- Design the main balance weight on the spindle of an orbital shaker, which turns at up to 2,500 rpm.
- Datum: spindle axis, at the top face of the belt pulley on which the weight rests. The crank pin is offset toward +y.
- Required unbalance: 12.2 kg mm toward -y.
- The shaft is 14.99 mm in diameter. On its +y side it has a flat, 6.7 mm from the axis, which runs along the weight's whole height.
- Room: 80 mm radius. A rubber grommet round the shaft hangs down to 13 mm above the datum, and the cover's underside is at 15 mm.
- There is no balancing machine, so assembly alone must give the right angle.
- Some condensation, 4 to 40 °C.
- Quantity: 2,000 a year.

Only metal on the -y side helps, so the weight is a half disc with a small hub. With 62 mm radius and 10 mm thickness in steel it gives 2/3 x 62³ x 10 x 7.85e-6 = 12.5 kg mm. The hub's far half takes back 0.3, which leaves the 12.2 required. An aluminium half disc of the same thickness would need a radius of 88 mm, and there is room for 80.

At 10 mm thick it stays 3 mm below the grommet.

The profile is laser-cut from S235 plate. The bore is then finished to 15.02 mm, a close sliding fit on the shaft, and the part is zinc plated.

An M5 set screw on the +y side bears on the shaft's flat and fixes the angle, so nobody has to adjust it. At 2,500 rpm the weight pulls with 0.0122 x 262² = 837 N, and it pulls against this screw. The thread therefore runs through the hub's full 9.5 mm wall.

The part in FreeCAD (millimetres):

```python
"""Counterweight."""

import math

import FreeCAD as App
import Part
from FreeCAD import Vector

MAIN_BEARING = (15, 35, 11)
WEIGHT_R = 62
WEIGHT_HUB = 17
WEIGHT_T = 10
radius = WEIGHT_R
t = WEIGHT_T
screw = 5
corner = 5


def arc(a, b, c):
    return Part.Arc(a, b, c).toShape()


def flip(p):
    return Vector(-p.x, p.y, p.z)


# rounded corner between the rim and the flat
rim_centre = Vector(math.sqrt((radius - corner) ** 2 - corner**2), -corner, 0)
rim_dir = rim_centre / (radius - corner)
rim_end = rim_dir * radius
rim_mid = rim_centre + (rim_dir + Vector(0, 1, 0)).normalize() * corner
rim_flat = Vector(rim_centre.x, 0, 0)

# rounded corner between the flat and the hub
hub_centre = Vector(math.sqrt((WEIGHT_HUB + corner) ** 2 - corner**2), corner, 0)
hub_dir = hub_centre / (WEIGHT_HUB + corner)
hub_end = hub_dir * WEIGHT_HUB
hub_mid = hub_centre + (Vector(0, -1, 0) - hub_dir).normalize() * corner
hub_flat = Vector(hub_centre.x, 0, 0)

plan = Part.Wire([
    arc(flip(rim_end), Vector(0, -radius, 0), rim_end),
    arc(rim_end, rim_mid, rim_flat),
    Part.LineSegment(rim_flat, hub_flat).toShape(),
    arc(hub_flat, hub_mid, hub_end),
    arc(hub_end, Vector(0, WEIGHT_HUB, 0), flip(hub_end)),
    arc(flip(hub_end), flip(hub_mid), flip(hub_flat)),
    Part.LineSegment(flip(hub_flat), flip(rim_flat)).toShape(),
    arc(flip(rim_flat), flip(rim_mid), flip(rim_end)),
])
weight = Part.Face(plan).extrude(Vector(0, 0, t))

weight = weight.cut(Part.makeCylinder(MAIN_BEARING[0] / 2 + 0.01, t))
weight = weight.cut(
    Part.makeCylinder(screw / 2, radius, Vector(0, 0, t / 2), Vector(0, 1, 0))
)

result = weight
Part.show(result)
```
